Design the label that carries a server drive's ratings, approval marks and serial codes. It goes on the underside of the aluminium case.
- Flat area free for it: 80 x 53 mm, set 0.3 mm above the feet on which the drive slides.
- At least 0.1 mm must remain between label and the plane of the feet.
- Up to 14 W leaves the drive through this face, which measures 105 x 76 mm; the label may add 1 °C at most.
- The metal reaches about 70 °C, in fast dry air.
- Codes must scan easily, so print needs strong contrast and as much room as the area allows.
- 200,000 a year.

White polyester film gives dark print its contrast, and its adhesive holds at 70 °C. It is printed on the roll and die-cut.

The label measures 70 x 50 mm. That uses most of the flat area and leaves 5 mm at each end and 1.5 mm at each side for placing it by hand.

Thickness is set by heat as well as by the feet. Through 0.1 mm of film at 0.2 W/mK, 14 W spread over 105 x 76 mm costs 1,750 x 0.0001 / 0.2 = 0.88 °C. The same 0.1 mm leaves 0.2 mm to the plane of the feet. Corners are rounded to 1 mm so that they don't peel.

The model, in CadQuery:

```python
"""Rating label."""

import cadquery as cq

LABEL_R = 1
LABEL_T = 0.1
RATING_L, RATING_W = 70, 50
length = RATING_L
width = RATING_W
radius = LABEL_R
thickness = LABEL_T

result = (
    cq.Workplane("XY")
    .rect(length, width)
    .extrude(thickness)
    .edges("|Z")
    .fillet(radius)
)
```
